On each side of a toy robot, an outer member doubles the support of two axles that already run through a holed rail. Please design that member.

It lies flat against the rail in its own 8 mm row. Along its length, from the first axis: a pin to the rail at 0, the wheel axle at 32 mm, a second pin at 40, a countershaft at 48. Pins are 4.8 mm with a 6.0 × 0.75 mm collar and a snap lip, made for members 7.8 mm thick. Axles are 4.78 mm cross section and turn dry.

Gears turn on both axles 0.2 mm outside its outer face, so nothing may stand out there. The axles load their holes with up to 12 N. It should serve either side of the robot and other builds on the 8 mm grid. Yearly need: 40,000.

Axes from 0 to 48 mm on an 8 mm grid make seven holes, and I fill every place so that the beam also works elsewhere. It is 7.8 mm thick to suit the pins, 7.6 mm high, and 55.6 mm long with round ends.

The 4.9 mm holes run straight through, with a 6.2 × 0.8 mm counterbore at both faces. Collars and lips sink into these, and the outer face stays flat beside the gears. With both faces alike, one piece serves left and right.

It is injection moulded in ABS, parted in its middle plane with all holes along the pull, so the mould needs no slides. The holes widen by 0.5° a side from the middle. That is too little to stop an axle bearing near the outer end of its hole, where the support is wanted.

Solid ABS between the holes would sink, so small tapered pockets core it out from both faces to a 1.4 mm web. They stay clear of the counterbores.

CAD program (CadQuery, mm):

```python
"""Beam. Holes along z, length along y, the top face toward +x.

The origin is the middle of the centre hole, 24 from the first axis.
"""

from math import radians, tan
import cadquery as cq

PITCH = 8.0
PLAY = 0.1                                  # off each side of a piece
DRAFT = 0.5                                 # degrees, on walls along the pull
HOLE_D = 4.9
CBORE_D, CBORE_H = 6.2, 0.8
DIMPLE_DEPTH = 0.2                          # gate dimple in the top face


def span(studs):
    """Outside length of a piece of so many studs."""
    return studs * PITCH - 2 * PLAY


WIDTH = span(1)
BEAM_HOLES = 7
BEAM_H, BEAM_WEB, BEAM_RIB, BEAM_POCKET = 7.6, 1.4, 1.0, 1.7    # pockets kept clear of the counterbores
BEAM_DIMPLE_D, BEAM_DIMPLE_Y = 1.0, 1.8
SLOPE = tan(radians(DRAFT))


def pin_hole():
    """The counterbored hole across a brick or beam, along z about its middle.

    Its draft is less than an axle can tilt, so that one through rail and beam bears at their outer ends, 14 apart.
    """
    seat, out = WIDTH / 2 - CBORE_H, WIDTH / 2 + 1
    half = [(HOLE_D / 2 + seat * SLOPE, seat), (CBORE_D / 2, seat), (CBORE_D / 2 + (out - seat) * SLOPE, out), (0, out)]
    return (
        cq.Workplane("XZ")
        .polyline([(r, -z) for r, z in reversed(half)] + [(HOLE_D / 2, 0)] + half)
        .close()
        .revolve(360, (0, 0), (0, 1))
    )


def dimple(diameter, origin):
    """A shallow gate dimple in a face that looks toward +x."""
    r = diameter / 2
    return (
        cq.Workplane("XY", origin=origin)
        .polyline([(-DIMPLE_DEPTH, 0), (-DIMPLE_DEPTH, r - DIMPLE_DEPTH), (0, r), (1, r), (1, 0)])
        .close()
        .revolve(360, (0, 0), (1, 0))
    )


body = (
    cq.Workplane("XY")
    .slot2D((BEAM_HOLES - 1) * PITCH + BEAM_H, BEAM_H, 90)
    .extrude(WIDTH / 2, taper=DRAFT)
    .mirror("XY", union=True)
)

# cored out between the holes
edge = BEAM_H / 2 - BEAM_RIB
core = (
    cq.Workplane("XY", origin=(0, 0, -WIDTH / 2))
    .polyline([(edge, -BEAM_POCKET / 2), (edge, BEAM_POCKET / 2), (BEAM_RIB, 0.1), (BEAM_RIB, -0.1)])
    .close()
    .extrude((WIDTH - BEAM_WEB) / 2, taper=DRAFT)
    .mirror("YZ", union=True)
    .mirror("XY", union=True)
)
cores = (
    cq.Workplane("XY")
    .rarray(PITCH, PITCH, 1, BEAM_HOLES - 1)
    .eachpoint(lambda loc: core.val().moved(loc))
)

hole = pin_hole()
holes = (
    cq.Workplane("XY")
    .rarray(PITCH, PITCH, 1, BEAM_HOLES)
    .eachpoint(lambda loc: hole.val().moved(loc))
)

result = (
    body
    .cut(cores)
    .cut(holes)
    .cut(dimple(BEAM_DIMPLE_D, (BEAM_H / 2, BEAM_DIMPLE_Y, 0)))
)
```
